- Joins a small servo motor to a ball screw's bearing housing and holds the two shafts in line.
- Datum: the shaft axis, at the housing's end face.
- Housing: bore 24 across, and four M3 threads on a 33 circle, at 45 degrees.
- Motor: 40 mm square flange, pilot 30 across and 2.5 high, four clearance holes for M4 on a 46 circle, also at 45 degrees. Its M4 screws reach 6 beyond the flange's face.
- Motor shaft: 8 across, 25 long. Its end must stand 16 inside the housing's face, where the coupling is.
- Peak torque: 0.96 N m.
- On one axis a table lies 21 below the shaft.
- Quantity: 75 a year.

Alignment is the point, so a spigot (23.95 across, 2 high) enters the housing and a bored recess (30 across, 3 deep) takes the motor's pilot. I mill the plate from 6061-T6 and bore the recess.

The shaft fixes the thickness: 25 - 16 = 9. The M4 holes are tapped right through, so the screws find their full 6 of thread.

Both screw circles lie on the same diagonals, 6.5 apart. The plate therefore goes on the housing first, with its M3 heads sunk 6 deep and 3 of metal under them. The motor then covers them. The counterbores cut into the recess's wall, but most of the pilot's rim remains. Peak torque puts only 0.96/(4 x 0.0165) = 15 N on each M3 screw.

The outline is 40 square like the motor, which clears the table by 1. A 16 hole passes the shaft.

The model, in build123d:

```python
"""Motor adapter 40."""

import math
from types import SimpleNamespace
from build123d import *

def table(**rows):
    """One set of named sizes for each column."""
    return [SimpleNamespace(**dict(zip(rows, column))) for column in zip(*rows.values())]


def grid(xs, ys, zs):
    """Every point with one of these x, y and z."""
    xs, ys, zs = (v if isinstance(v, (tuple, list)) else [v] for v in (xs, ys, zs))
    return [(x, y, z) for x in xs for y in ys for z in zs]


def pair(apart, middle=0):
    return middle - apart / 2, middle + apart / 2


RIGHT = (1, 0, 0)
LEFT = (-1, 0, 0)
CLEAR = {3: 3.4, 4: 4.5, 5: 5.5, 6: 6.6, 8: 9}  # ISO 273 medium
SINK = {3: 6.2, 4: 8, 5: 10, 6: 11}  # counterbores
BASE, BRIDGE, LIFT = MODULES = table(
    length=(740, 690, 285), width=(80, 60, 50), rail_top=(30, 23, 18), datum_band=(8, 6, 3),
    channel=(58, 42, 35), floor=(10, 7, 5), axis=(29, 21, 16),  # inside of the rail
    foot_screw=(6, 5, 4), foot_rows=(46, 28, 25), foot_pitch=(100, 100, 80), foot_first=(70, 45, 55), foot_count=(7, 7, 3), foot_grip=(6, 4, 2.5), foot_length=(16, 12, 10),
    track_z=(21, 15.5, 10.5), track=(4.76, 3.97, 3.97), ball_count=(18, 15, 14),  # to half a circuit, graded to fill the track without play
    turn_radius=(4.6, 3.7, 3.7), passage=(5.1, 4.3, 4.3), nose=(4, 3, 3), nose_length=(11, 8.4, 8.4),  # ball return
    block=(76, 52, 46), block_top=(45, 33, 26), block_pattern=(46, 30, 25), block_thread=(9, 7.5, 6.5),
    cap=(9, 7, 7), cap_length=(16, 12, 12), cap_thread=(7, 5, 5), nipple_z=(29, 22.5, 16),
    saddle=(106, 86, 76), saddle_top=(62.5, 48, 40), saddle_grip=(5, 4, 5), saddle_length=(12, 10, 10), lip_slot=(6.5, 5.7, 4),
    wing_rows=(95, 74, 60), wing_pitch=(46, 30, 30), wing_thread=(13, 10, 8),
    cover=(84, 60, 47), cover_top=(57, 44, 37), lip_z=(38.5, 30, 25), cover_rows=(73, 24, 24), cover_lap=(16, 15, 12),
    end=(13, 11, 10), end_screw=(4, 3, 3), end_rows=(71, 52, 42), end_z=((4.5, 22), (4, 17), (4, 13.5)),
    end_grip=(8, 7, 7), end_length=(16, 12, 12), end_thread=(10, 7, 7),
    screw=(15, 12, 8), lead=(10, 10, 2), nut=(28, 21, 15), nut_length=(48, 36, 30), nut_screw=(5, 4, 3), nut_screw_length=(12, 8, 8),
    ring=(30, 22, 16), ring_pitch=(2, 1, 1), ring_length=(12, 7, 7),  # the threaded ring that clamps the nut
    fixed=((10, 26, 8), (8, 22, 7), (6, 17, 6)), fixed_type=("7000", "708", "706"),  # ISO 15: bore, outside, width
    tail=((8, 19, 6), (6, 15, 5), (5, 13, 4)), tail_type=("698", "696", "695"), tail_port=(18, 12, 11),
    circlip=((7.6, 0.8), (5.7, 0.7), (4.8, 0.6)),  # DIN 471: groove, thickness
    lock=((1, 16, 8), (1, 14, 6.5), (0.75, 12, 5)), journal=(8, 6, 5),  # lock nut: pitch, flats, height
    buffer=(26, 21, 16), buffer_out=(7, 48, 5.5),
    housing=(87, 62, 60), bearing_wall=(24, 19, 15), motor_wall=(11, 9, 9), housing_length=(30, 25, 20),
    window=(42, 38, 29), waist=(60, 45, 35), waist_top=(60, 24, 20.5), side_window=(20, 10, 8), side_window_z=(29, 32, 27.5),
    coupling=((32, 40, 12), (20, 26, 8), (20, 26, 8)),  # across, long, depth of each shaft
    watts=(200, 100, 50), torque=(0.64, 0.32, 0.16), brake=(False, False, True), motor=(105, 115, 112), motor_grams=(950, 560, 580),
)
FLANGE_60, FLANGE_40 = table(  # servo flanges of 60 and 40
    side=(60, 40), pilot=(50, 30), circle=(70, 46), screw=(5, 4), screw_length=(16, 12), ear=(7, 6),
    shaft=(14, 8), shaft_length=(30, 25), adapter=(10, 9), spigot=(38, 24), inner_circle=(50, 33), inner_screw=(4, 3), inner_grip=(3, 3), inner_length=(10, 8),
)
GAP = 1  # between what slides and what stands
RELIEF = 0.5  # the rail's sides stand back from its datum band
COVER_WALL = 2
COVER_LIP = 1.5
WIPER = 1.5
SPIGOT = 2
PILOT_DEPTH = 3
WIPER_SQUEEZE = 0.2
RING_SUNK = 0.5
for m, flange in zip(MODULES, (FLANGE_60, FLANGE_40, FLANGE_40)):
    m.flange = flange
    m.side = m.width / 2 - RELIEF
    m.roof = m.cover_top - COVER_WALL
    m.head = min(m.side, m.cover / 2 - COVER_LIP - 0.2)
    m.block_side = m.channel / 2 - GAP
    m.track_y = m.channel / 2 - GAP / 2
    m.turn_y = m.track_y - m.turn_radius
    m.return_y = m.turn_y - m.turn_radius
    m.pad_face = m.cap + WIPER - WIPER_SQUEEZE
    m.nut_face = m.block / 2 - RING_SUNK - m.ring_length
    m.stations = [m.foot_first + k * m.foot_pitch for k in range(m.foot_count)]
    m.coupling_x = m.housing + flange.adapter - flange.shaft_length + m.coupling[2] - m.coupling[1]
STANDING, HANGING = (Align.CENTER, Align.CENTER, Align.MIN), (Align.CENTER, Align.CENTER, Align.MAX)
CUT = Mode.SUBTRACT


def slab(xs, ys, zs, mode=Mode.ADD, radius=0, along=Axis.Z):
    """A block between two x, two y and two z, with its edges along one axis rounded."""
    spans = [sorted(v) for v in (xs, ys, zs)]
    block = Solid.make_box(*(high - low for low, high in spans), Plane([low for low, _ in spans]))
    add(block.fillet(radius, block.edges().filter_by(along)) if radius else block, mode=mode)


def boss(spots, out, d, height):
    with Locations(*[Plane(spot, z_dir=out) for spot in spots]):
        Cylinder(d / 2, height, align=STANDING)


def hole(spots, out, d, depth):
    """Holes into the face that looks toward out."""
    with Locations(*[Plane(spot, z_dir=out) for spot in spots]):
        Cylinder(d / 2, depth, align=HANGING, mode=CUT)


def sunk(spots, out, size, through, grip):
    """Counterbored screw holes that leave grip under the head."""
    hole(spots, out, CLEAR[size], through)
    hole(spots, out, SINK[size], through - grip)


def flange_spots(circle, x, z=0):
    return grid(x, pair(circle / math.sqrt(2)), pair(circle / math.sqrt(2), z))


f = FLANGE_40

with BuildPart() as adapter:
    slab((0, f.adapter), pair(f.side), pair(f.side), radius=2, along=Axis.X)
    boss([(0, 0, 0)], LEFT, f.spigot - 0.05, SPIGOT)
    hole([(f.adapter, 0, 0)], RIGHT, f.shaft + 8, f.adapter + SPIGOT)
    hole([(f.adapter, 0, 0)], RIGHT, f.pilot, PILOT_DEPTH)
    sunk(flange_spots(f.inner_circle, f.adapter), RIGHT, f.inner_screw, f.adapter, f.inner_grip)
    hole(flange_spots(f.circle, f.adapter), RIGHT, f.screw, f.adapter)

result = adapter.part
```
